- Upright plate at the driven end of a ball screw slide; it holds the bracket with the screw's thrust bearings. 3,000 needed a year.
- Datum: inner face x = 0, outside +x, centre line y = 0, machine plate z = 0, not to be touched.
- Bracket on the outside: spigot 33 across, 10.5 long, at z = 36; a 5 mm dowel at y = 24, z = 18.5; four M4 at y = ±20.5, z = 29.5 and 42.5, which can only be driven from the inside.
- Base end: M5 threads at y = 0, ±10, dowel holes for 5 mm pins at y = ±20, all at z = 6.
- Two brace blocks on the inside: M5 threads at y = ±34.5, z = 18.5.
- Two buffers at y = ±34, z = 37: barbed plugs 16 across, 5 long, barb 16.6 by 2.3, with a 3 mm peg, 2 long, 5.3 above centre.
- Optional cover at z = 58, M5 at y = ±33.
- Thrust at z = 36: 2.26 kN outward.

The bracket's spigot sets the screw's position, so its bore and the dowel holes have to agree closely. I mill the plate from 6061-T6 flat bar, bore and ream it, and anodise it.

At 10 thick, the thrust bends it at the lower screw row by 2,260 × 30 = 68 N m. Between three counterbores and two dowel holes 55 mm of full width remains, so the stress is 74 MPa even if the brace blocks take nothing.

The M4 counterbores open to the inside, where the driver comes from. They are only 3 deep, which leaves 7 of metal under the heads. The five M5 counterbores open to the outside and are 5.5 deep, so those heads sink.

The buffer seats are blind, 15.9 across with a 16.8 groove for the barb. A 3.3 hole in each floor takes the peg and keeps the buffer from turning. The lower edge stays 0.3 off the machine plate.

CAD program (FreeCAD, mm):

```python
"""Motor plate."""

import FreeCAD as App
import Part
from FreeCAD import Vector

PITCH = {2: 0.4, 3: 0.5, 4: 0.7, 5: 0.8, 6: 1.0}
CLEARANCE = {3: 3.4, 4: 4.5, 5: 5.5}
COUNTERBORE = {3: 6, 4: 8, 5: 9}
RUN_OUT = 2.5  # pitches of tap drill under a blind thread
LEAD_IN = 0.5  # chamfer at the spigot bore and the buffer seats
EDGE = 0.4  # edge break
PIN_D = 5
PIN_PRESS_D = PIN_D - 0.02
WIDTH = 92
SEAT_Z = 11  # rail seats
AXIS_Z = 36  # ball screw
SIDES = (-1, 1)
BASE_H = SEAT_Z + 1  # the middle stands proud as a shoulder for the rails
END_SCREW_Z = BASE_H / 2
MOTOR_SCREWS = [(y, END_SCREW_Z) for y in (-10, 0, 10)]
END_PINS = [(s * 20, END_SCREW_Z) for s in SIDES]
PLATE_T, PLATE_H, PLATE_CORNER, PLATE_EDGE = 10, 58, 5, 0.8
PLATE_LIFT = 0.3  # the plates stay clear of the mounting face
PLATE_CBORE_DEPTH = 5.5
TOP_HOLE_Y, TOP_THREAD = 33, 8  # M5 for an optional cover
FOOT = 15
FOOT_Y = 34.5
FOOT_SCREW_Z = SEAT_Z + FOOT / 2
BRACE_SCREWS = [(s * FOOT_Y, FOOT_SCREW_Z) for s in SIDES]
BUMPER_Y = 34
BUMPER_Z = 37
BUMPER_SEAT_D, BUMPER_SEAT = 15.9, 5
BARB_D = 16.6
BARB_L = 2.3
BARB_GROOVE_D, BARB_GROOVE_W = BARB_D + 0.2, BARB_L + 0.2
PEG_D, PEG_L, PEG_R = 3, 2, 5.3  # keeps the buffer from turning
PEG_HOLE_D, PEG_HOLE_DEPTH = PEG_D + 0.3, PEG_L + 0.5
PEG_HOLES = [(s * BUMPER_Y, BUMPER_Z + PEG_R) for s in SIDES]
SPIGOT_D = 33
CLOCK_PIN_Y, CLOCK_PIN_Z = 24, -17.5  # the dowel that clocks the bracket on its spigot
COVER_SCREWS = [(s * 20.5, t * 6.5) for s in SIDES for t in SIDES]
BRACKET_CBORE, BRACKET_CBORE_DEPTH = 7.5, 3


def hole(point, way, diameter, depth):
    """Cutters for a bore that starts at point and runs along way."""
    return [Part.makeCylinder(diameter / 2, depth, point, way)]


def seat(point, way, diameter, depth, lead_in=LEAD_IN):
    """A bore with a chamfered mouth."""
    mouth = Part.makeCone(diameter / 2 + lead_in, diameter / 2, lead_in, point, way)
    return hole(point, way, diameter, depth) + [mouth]


def tapped_hole(point, way, size, depth):
    drill = hole(point, way, size - PITCH[size], depth + RUN_OUT * PITCH[size])
    return seat(point, way, size, depth, EDGE / 2) + drill


def screw_hole(point, way, size, depth, head_depth, head_d=None):
    head = hole(point, way, head_d or COUNTERBORE[size], head_depth)
    return hole(point, way, CLEARANCE[size], depth) + head


def cut_all(shape, cutters):
    for cutter in cutters:
        shape = shape.cut(cutter)
    return shape.removeSplitter()


def both_sides(half):
    """A whole outline from its +Y half."""
    return half + [(-y, z) for y, z in reversed(half)]


PLATE_OUTLINE = both_sides([(WIDTH / 2, PLATE_LIFT), (WIDTH / 2, PLATE_H - PLATE_CORNER), (WIDTH / 2 - PLATE_CORNER, PLATE_H)])


def plate_blank(out):
    """What both end plates share. The inner face lies at x = 0; out is the side of the outer face."""
    points = [Vector(0, y, z) for y, z in PLATE_OUTLINE]
    outline = Part.makePolygon(points + points[:1])
    blank = Part.Face(outline).extrude(Vector(out * PLATE_T, 0, 0))

    # the rims of both large faces, except along the bottom
    rims = [
        e for e in blank.Edges
        if abs(e.CenterOfMass.x - out * PLATE_T / 2) > PLATE_T / 4
        and e.CenterOfMass.z > PLATE_LIFT + 1
    ]
    blank = blank.makeChamfer(PLATE_EDGE, rims)

    inward = Vector(out, 0, 0)
    cutters = []
    for y, z in END_PINS:
        cutters += seat(Vector(0, y, z), inward, PIN_PRESS_D, PLATE_T, EDGE)
    for s in SIDES:
        y = s * BUMPER_Y
        cutters += seat(Vector(0, y, BUMPER_Z), inward, BUMPER_SEAT_D, BUMPER_SEAT)
        groove_x = out * (BUMPER_SEAT - BARB_GROOVE_W)
        cutters += hole(Vector(groove_x, y, BUMPER_Z), inward, BARB_GROOVE_D, BARB_GROOVE_W)
    for s in SIDES:
        top = Vector(out * PLATE_T / 2, s * TOP_HOLE_Y, PLATE_H)
        cutters += tapped_hole(top, Vector(0, 0, -1), 5, TOP_THREAD)
    return cut_all(blank, cutters)


from_inside = Vector(1, 0, 0)
from_outside = Vector(-1, 0, 0)

cutters = seat(Vector(PLATE_T, 0, AXIS_Z), from_outside, SPIGOT_D, PLATE_T)
cutters += seat(Vector(PLATE_T, CLOCK_PIN_Y, AXIS_Z + CLOCK_PIN_Z), from_outside, PIN_PRESS_D, PLATE_T, EDGE)
for y, z in COVER_SCREWS:
    cutters += screw_hole(Vector(0, y, AXIS_Z + z), from_inside, 4, PLATE_T, BRACKET_CBORE_DEPTH, BRACKET_CBORE)
for y, z in MOTOR_SCREWS + BRACE_SCREWS:
    cutters += screw_hole(Vector(PLATE_T, y, z), from_outside, 5, PLATE_T, PLATE_CBORE_DEPTH)
for y, z in PEG_HOLES:
    cutters += hole(Vector(BUMPER_SEAT, y, z), from_inside, PEG_HOLE_D, PEG_HOLE_DEPTH)

plate = cut_all(plate_blank(1), cutters)

result = plate
Part.show(result)
```
